- Door in the floor of a toy robot, under its battery.
- Datum: the closed end of the hull's recess, on its long centreline, at the outer face. This end is toward the robot's right.
- Recess: 109.6 x 58.2 mm, 1.6 mm deep. The bay's opening behind it runs from 1.7 to 103.7 mm and is 54.2 mm wide.
- The hull may be slotted to suit the door, up to 3 mm outward from the recess's long edges and 4 mm up.
- The battery, 88 x 52 x 15 mm and 150 g, rests on the door from 2.5 to 90.5 mm.
- An M2.5 brass insert is 95.2 mm along and 17.5 mm off the centreline, toward the robot's front. It starts 9 mm up; its boss ends 7.8 mm up.
- Screw: M2.5 x 10, with 4 mm of thread and a 1.9 mm neck. It must stay in the opened door.
- Drop: take 100 g. Nothing may stand below the hull.
- 50,000 a year.

In a drop the battery hits the door with about 0.15 kg x 981 m/s² = 147 N. One screw at a corner would let a thin plate bow open, so the long edges must hold too.

The door is a 1.6 mm ABS plate, flush with the hull, with five hooks along each long edge. It goes up into the recess and slides 4.4 mm, which brings the hooks over the hull's floor. Each takes about 15 N. At its 2.2 mm tip, on a section 4 x 1.55 mm, that is 21 MPa. The hook's foot on the plate, 4 x 1.8 mm, is worked harder: with 3.1 mm of lever and the pull itself it sees 24 MPa, and ABS yields at about 40 MPa. Ramps on the hooks lead them in.

The screw only stops the slide. It runs through a post with a 1.2 mm web, whose 2.1 mm hole passes the neck but not the thread. Undone and drawn out by its head, the screw has its thread in a 4.4 mm room above the web, clear of the hull's boss. With the robot on its back it doesn't drop there by itself, and it must be held out while the door is slid. The head sits in a recess.

Five shallow grooves give the thumb a grip.

The part in CadQuery (millimetres):

```python
"""Battery door, drawn in its place in the robot: the brief's datum lies at x = -54.2, y = 33.5, z = 17. +x runs along the recess, +z is up, and -y is the robot's front."""

import cadquery as cq

THIN = 1.6
FLOOR_Z = 17
BAY = (-52.5, 49.5, 6.4, 60.6)
DOOR = (-54, 50.8, 4.6, 62.4)
DOOR_HOOKS, HOOK_W, HOOK_REACH, HOOK_TOP = range(-42, 40, 20), 4, 2.2, 20.2  # along both long edges, outside the battery
DOOR_SCREW = (41, 16)
DOOR_WEB = (19.2, 20.4)
DOOR_BOSS_Z = 24.8
CAPTIVE_SCREW = (2.5, 10, 4, 1.9)
PACK_AT = (-7.7, 33.5, 26.1)


def post(at, d, z0, z1, draft=0.5):
    """A round post or hole of diameter d at z0 that narrows toward z1."""
    return cq.Workplane("XY", origin=(*at, z0)).circle(d / 2).extrude(z1 - z0, taper=draft)


top = FLOOR_Z + THIN
middle_y = (DOOR[2] + DOOR[3]) / 2
door = (
    cq.Workplane("XY", origin=(DOOR[0], DOOR[2], FLOOR_Z))
    .box(DOOR[1] - DOOR[0], DOOR[3] - DOOR[2], THIN, centered=False)
    .edges("|Z")
    .fillet(3)
)

for x in DOOR_HOOKS:
    start, end = x - HOOK_W / 2, x + HOOK_W / 2
    hook = (
        cq.Workplane("XZ", origin=(0, DOOR[2] - HOOK_REACH, 0))
        .polyline([(start, top + 0.5), (start + 0.8, top + 0.05), (end, top + 0.05), (end, HOOK_TOP), (start, HOOK_TOP)])
        .close()
        .extrude(-(HOOK_REACH + 0.1))
    )
    root = cq.Workplane("XY", origin=(start, DOOR[2], top - 0.5)).box(
        HOOK_W, BAY[2] - DOOR[2], HOOK_TOP - top + 0.5, centered=False
    )
    hook = hook.union(root)
    door = door.union(hook).union(hook.mirror("XZ", (0, middle_y, 0)))

# The screw's neck runs in the web, and its thread is drawn back into the room over it when it is undone
door = (
    door.union(post(DOOR_SCREW, 7.4, top - 0.5, DOOR_BOSS_Z, 1))
    .cut(post(DOOR_SCREW, 5.4, FLOOR_Z, DOOR_WEB[0], 1))
    .cut(post(DOOR_SCREW, CAPTIVE_SCREW[3] + 0.2, *DOOR_WEB, 0))
    .cut(post(DOOR_SCREW, 4.2, DOOR_WEB[1], DOOR_BOSS_Z, -1))
)

grip = cq.Workplane("XY", origin=(28, PACK_AT[1], FLOOR_Z)).rarray(2.5, 1, 5, 1).box(1.2, 16, 0.8)

result = door.cut(grip)
```
